- This seal closes the electronics box of an outdoor car charger to IP54, between a moulded tub and its lid.
- The tub's rim is 2.2 mm wide. Its middle line is 218 mm wide and 403 mm high; the lowest 26 mm are only 148 mm wide, centred, with square corners.
- The lid has a groove 5.6 mm wide over that line.
- When the lid is screwed down on its stops, 3.4 mm remain between the groove's floor and the rim.
- The lid is plastic, held by eight screws up to 197 mm apart, so the closing force must stay low.
- Temperature -25 to +40 °C outside, damp air, rarely opened.
- It is fitted to the lid before closing and must not fall out.
- Quantity: 50,000 a year.

A plastic lid with wide screw spacing calls for a soft seal. I choose closed-cell EPDM foam with an adhesive back.

**Thickness.** 5 mm pressed to 3.4 mm is a squeeze of 1.6/5 = 32%. If the lid bows 0.35 mm between screws, 25% is left.

**Width.** 5 mm in the 5.6 mm groove leaves 0.3 mm on each side for laying it in. The 2.2 mm rim then has 1.4 mm of foam to spare on both sides if it sits off centre.

**One closed ring.** It is die cut from sheet, 223 x 408 mm outside, and follows the step at the foot. A strip would waste less foam, but its butt joint is a place to leak. The flat ring has the same thickness all round, which the fixed gap needs.

CAD program (build123d, mm):

```python
"""Main gasket."""

from build123d import *

BOX_X, BOX_TOP, BOX_STEP, FOOT_X, BOX_BOTTOM = 109, 455, 78, 74, 52
SEAL = 5


def both_sides(points):
    return [*points, *((-x, y) for x, y in reversed(points))]


def box_line(grow):
    foot, side = FOOT_X + grow, BOX_X + grow
    with BuildSketch() as s:
        Polygon(*both_sides([(foot, BOX_BOTTOM - grow), (foot, BOX_STEP - grow), (side, BOX_STEP - grow), (side, BOX_TOP + grow)]), align=None)
    return s.sketch


line = box_line

with BuildPart() as p:
    with BuildSketch():
        add(line(SEAL / 2))
        add(line(-SEAL / 2), mode=Mode.SUBTRACT)
    extrude(amount=SEAL)

result = p.part
```
